Between a small aircraft's rounded fuselage and its flat left wing root there is a gap. This part fills it, fairs it and supports what passes through.

Datum: the wing joiner's axis at the root plane; x rearward, z up.

- Wing section: 272 chord at z −7, 12% thick, from x −72 to 200.
- Fuselage side: about 8 mm inward of the root plane at the wing's nose, 31 mm at its tail.
- Passing through: joiner sleeve, 22 diameter, at (0, 0); tie tube, 22 diameter, at (−50, −3); root pin, 5 diameter, at (137, −2.5); electrical socket, 22 x 8, at (67, −4).
- An M5 locking screw in the tie tube, 5 mm inward of the root plane, is turned from below.
- At launch the wing pushes inward with 930 N at the root pin. Its thin trailing edge must not carry any of this.
- Sun and grass landings. 100 a year.

One side follows a curved hull and the other a wing section, with four different openings between. I print it in PA12 powder, which needs no tool for these shapes at 100 a year, and paint it.

The outline stands 6 mm outside the wing section, which leaves material round the 22 mm tubes, and its tail runs out 18 mm behind the wing's trailing edge. The shell is about 1.9 mm thick and hollow. Only round the tubes, the socket and the pin is it solid from hull to root, so forces go straight across.

The end face stays 0.8 mm short of the wing. Just a pad of 18 x 11 mm at the root pin reaches the root plane, so the trailing edge is free. 930 N on about 176 mm² is 5.3 MPa. Tube holes are 0.3 mm over size, and the hull side is cut 0.2 mm clear, both for glue. A 6 mm hole from below gives access to the locking screw.

The model, in CadQuery:

```python
"""Left collar, in the aircraft's coordinates: x aft from the nose, y to the right from the middle, z up from the seam of the fuselage's shells.

The brief's datum, the joiner's axis at the left root plane, lies at (478, -85, -1). The right collar is built first and then mirrored.
"""

import math
import cadquery as cq

hull = [(20, 13, -24, 4), (45, 27, -40, 11), (80, 42, -55, 21), (130, 57, -66, 36), (220, 71, -76, 53), (320, 77, -77, 65),
        (420, 77, -71, 66), (520, 71, -64, 56), (620, 61, -60, 40), (720, 51, -56, 31), (850, 41, -47, 29), (1000, 33, -34, 28),
        (1200, 26, -22, 25), (1412, 22, -21, 22)]  # x, half width, keel, crown
fullness = {1: 2.2, -1: 2.5}  # of the upper and the lower half
hull_draft = 0.05
bond = 0.2
wing_y, wing_z, panel = 85, -8, 1085
wing_plan = [(0, 406, 678), (panel, 400, 586)]  # y, leading edge, trailing edge
thickness, camber, trailing = 0.12, 0.028, 1.4
joiner_x = 478
joiner_z = -1
sleeve_d = 22
front_pin = (428, 4, 14)
tie_size = (22, 6)
rear_pin, collar_gap = (615, 4.5, 16, 24), 0.8  # x, z, length in the collar, length
lock_y = 80
lock_screw = (5, 8, 0.5)
plug_x = 545
plug_z = 3
plug_size = (22, 8)
collar_margin, collar_tail = 6, 690


def sin(degrees):
    return math.sin(math.radians(degrees))


def cos(degrees):
    return math.cos(math.radians(degrees))


def blend(rows, at):
    """The sizes at that station, on curves through the rows that never overshoot them."""
    rates = [[(v - u) / (b[0] - a[0]) for u, v in zip(a, b)] for a, b in zip(rows, rows[1:])]
    slopes = [rates[0], *([2 * p * q / (p + q) if p * q > 0 else 0 for p, q in zip(a, b)] for a, b in zip(rates, rates[1:])), rates[-1]]
    k = min(max(sum(r[0] <= at for r in rows) - 1, 0), len(rows) - 2)
    h = rows[k + 1][0] - rows[k][0]
    t = min(max((at - rows[k][0]) / h, 0), 1)
    past = at - rows[k][0] - t * h
    return [(1 + 2 * t) * (1 - t) ** 2 * a + t * (1 - t) ** 2 * h * p + t * t * (3 - 2 * t) * b + t * t * (t - 1) * h * q + past * (p if past < 0 else q)
            for a, b, p, q in zip(rows[k], rows[k + 1], slopes[k], slopes[k + 1])][1:]


def steps(start, end, count, power=1.0):
    return [start + (end - start) * (k / count) ** power for k in range(count + 1)]


def curve(points):
    return cq.Edge.makeSpline(points, parameters=list(range(len(points))))


def arch(x, side, wall=0.0):
    """Points over the upper or lower half of the hull at x, that far inside its surface."""
    sizes = [abs(v) - wall * math.hypot(1, (b - a) / 2) for v, a, b in zip(blend(hull, x), blend(hull, x - 1), blend(hull, x + 1))]
    half, high, power = sizes[0], sizes[2 if side > 0 else 1], 2 / fullness[side]
    rises = [(sin(t) ** power if 0 < t < 180 else 0, math.copysign(abs(cos(t)) ** power, cos(t))) for t in steps(0, 180, 16)]
    return [cq.Vector(x, (half - hull_draft * high * rise) * out, side * high * rise) for rise, out in rises]


def ring(x, wall=0.0):
    return cq.Wire.assembleEdges([curve(arch(x, 1, wall)), curve(arch(x, -1, wall)[::-1])])


def hull_part(x0, x1, wall=0.0):
    return cq.Workplane(obj=cq.Solid.makeLoft([ring(x, wall) for x in steps(x0, x1, 8)]))


def foil_height(s, chord, side):
    half = 5 * thickness * (0.2969 * s ** 0.5 - 0.126 * s - 0.3516 * s ** 2 + 0.2843 * s ** 3 - 0.1036 * s ** 4)  # NACA four-digit
    mean = camber * ((0.8 * s - s * s) / 0.16 if s < 0.4 else (0.2 + 0.8 * s - s * s) / 0.36)
    return chord * (mean + side * half) + side * trailing * s


def foil(front, back, side, wall=0.0, end=1.0):
    """Points (x, z) over one side of the wing section, that far inside it, from the nose to that share of the chord."""
    chord = back - front
    on = lambda s: cq.Vector(front + chord * s, foil_height(s, chord, side), 0)
    points = [(front + wall, 0)]
    for s in steps(0, end, 18, 2)[1:]:
        along = (on(s + 0.001) - on(s - 0.001)).normalized()
        points.append((on(s).x + side * along.y * wall - wall * s ** 40, on(s).y - side * along.x * wall))
    return points


def collar_wire(y, margin):
    front, back = wing_plan[0][1:]
    upper, lower = (foil(front, back, side, -margin, 0.85)[::2] for side in (1, -1))
    tail = [(back - 10, margin + 3.5), (collar_tail, 0.8 * margin + 1.5), (collar_tail + margin, 0.5), (collar_tail, -0.8 * margin - 0.5), (back - 10, -margin - 2)]
    points = [cq.Vector(x, y, wing_z + z) for x, z in upper + tail + lower[:0:-1]]
    return cq.Wire.assembleEdges([cq.Edge.makeSpline(points, periodic=True)])


def make_right_collar():
    face, (tie_x, tie_z, _), (pin_x, pin_z, *_) = wing_y - collar_gap, front_pin, rear_pin
    sections = [collar_wire(44, collar_margin), collar_wire(face - 2, collar_margin), collar_wire(face, collar_margin - 1.5)]
    collar = cq.Workplane(obj=cq.Solid.makeLoft(sections, True))

    # hollow between its bosses
    hollow = cq.Workplane(obj=cq.Solid.makeLoft([collar_wire(y, collar_margin - 1.9) for y in (40, face - 2.6)], True))
    for x, half in ((tie_x, 14), (joiner_x, 15), (plug_x, 14), (pin_x, 9)):
        hollow = hollow.cut(cq.Workplane("XY").box(2 * half, wing_y, 100, centered=(True, False, True)).translate((x, 0, 0)))
    collar = collar.cut(hollow)

    # the root bears on this pad, and its trailing edge stays free
    collar = collar.union(cq.Workplane("XY").box(18, 2 * collar_gap, 11).translate((pin_x, face, wing_z + pin_z)))
    collar = collar.cut(hull_part(360, 740, -bond))

    root = cq.Workplane("XZ", origin=(0, wing_y, 0))
    for x, z, d in ((joiner_x, joiner_z, sleeve_d + 0.3), (tie_x, wing_z + tie_z, tie_size[0] + 0.3), (pin_x, wing_z + pin_z, 5.25)):
        collar = collar.cut(root.moveTo(x, z).circle(d / 2).extrude(50))
    collar = collar.cut(cq.Workplane("XY").box(plug_size[0] + 0.4, 80, plug_size[1] + 0.4).translate((plug_x, wing_y, wing_z + plug_z)))

    # for the wing lock
    lock = cq.Workplane("XY", origin=(tie_x, lock_y, wing_z + tie_z)).circle((lock_screw[0] + 1) / 2).extrude(-30)
    return collar.cut(lock)


result = make_right_collar().mirror("XZ")
```
